On the face of a 10 mm thick disc, a 2 mm rope lies in an open channel 3 mm wide. Something has to keep it from jumping out. A second, identical part sits on the disc's other half, where there is no channel and its screw serves for adjustment.
- Datum: the middle of the channel, on the disc's face.
- Two M3 threads go through the disc, 4.5 mm to each side of the channel.
- The screws are M3 × 12 button heads, 1.65 mm high. With the part fitted they must end inside the disc. With it removed, the same screw must stand out at the back, where it catches a lever during adjustment.
- A spanner sweeps over the place 4.3 mm above the face.
- The rope lies 7 mm deep and does not press on the part.
- Ten a year.

Thickness is the one size that matters. It must be over 2 mm, or the 12 mm screws would come out at the disc's back and foul the lever. It must be under 4.3 − 1.65 = 2.65 mm, or the spanner would strike the heads. I make it 2.5 mm: the screws then end 0.5 mm inside the disc, and without the part they stand out 2 mm.

The outline is 15 by 9 mm with 3 mm corners, enough to bridge the channel and seat both heads. The holes are 3.4 mm. As the rope does not bear on it, strength decides nothing; I mill it from 7075-T6, holes and outline first, then the gripping stock off the other side.

The model, in build123d:

```python
"""Rope clamp. One keeps the rope in its channel. With its twin on the disc's other half taken off, the twin's screw nearer the disc's centre goes in 2.5 mm deeper and so holds the lever during adjustment."""

from build123d import *

CLAMP_SCREWS = 9
CLAMP = (15, 9, 2.5)
CLEAR = {2: 2.4, 2.5: 2.9, 3: 3.4, 4: 4.5, 5: 5.5}

with BuildPart() as clamp:
    with BuildSketch():
        RectangleRounded(*CLAMP[:2], 3)
        with Locations((CLAMP_SCREWS / 2, 0), (-CLAMP_SCREWS / 2, 0)):
            Circle(CLEAR[3] / 2, mode=Mode.SUBTRACT)
    extrude(amount=CLAMP[2])

result = clamp.part
```
